A mower's battery hatch, 156 x 116 mm with 10 mm corners, needs a seal against hose jets where it closes an opening in the hull's floor. The opening measures 138 x 80 mm and is centred on the hatch; six screws sit 50 mm to each side of the long centre line, at the middle and 63 mm to either end, each inside a 7.5 mm spacer that holds the two flat plastic faces 2 mm apart. The screw holes in the hull are blind, owners open the hatch now and then, and 30,000 seals a year are needed.

The spacers fix the gap at 2 mm, so the seal's free thickness alone decides how hard it is squeezed. I take closed-cell EPDM foam 3 mm thick, which is pressed by a third. Its low force bows the hatch far less than a solid rubber sheet would. The screws stand 63 mm apart along the sides but 100 mm across the ends, so the hatch bows most there, though a rim 7 mm high stiffens it.

The ring fills the whole face between opening and hatch edge, 9 mm wide at the ends and 18 mm at the sides. A narrow ring would seal as well, but it would need a groove or glue to stay put. This one hangs on the six spacers through holes of 8 mm.

Inside each hole 6 mm of unbroken foam remains toward the opening. Water that creeps along a screw ends in a blind hole. A flat ring of this kind is cut from sheet with a steel-rule die, a cheap tool.

The part in FreeCAD (millimetres):

```python
"""Hatch gasket. Closed-cell EPDM foam, drawn free: the hatch squeezes it by a third. The middle of hatch and opening lies at x = 3, y = 0."""

import FreeCAD as App
import Part
from FreeCAD import Vector

SIDES = (-1, 1)  # left, right
RECESS = [(-66, 40, 8), (72, 40, 8)]
HATCH = [(-75, 58, 10), (81, 58, 10)]
HATCH_SCREWS = [(x, s * 50) for x in (-60, 3, 66) for s in SIDES]
HATCH_GAP = 2
FOAM = 1.5
SPACER_D = 7.5


def outline(half, height):
    """The closed, symmetric plan as a solid of the given height."""
    (left, y, radius), (right, _, _) = half
    block = Part.makeBox(right - left, 2 * y, height, Vector(left, -y, 0))
    corners = [e for e in block.Edges if e.BoundBox.ZLength > height / 2]
    return block.makeFillet(radius, corners)


GASKET_HOLE = SPACER_D + 0.5

thickness = FOAM * HATCH_GAP
gasket = outline(HATCH, thickness).cut(outline(RECESS, thickness))
for x, y in HATCH_SCREWS:
    gasket = gasket.cut(Part.makeCylinder(GASKET_HOLE / 2, thickness, Vector(x, y, 0)))

result = gasket
Part.show(result)
```
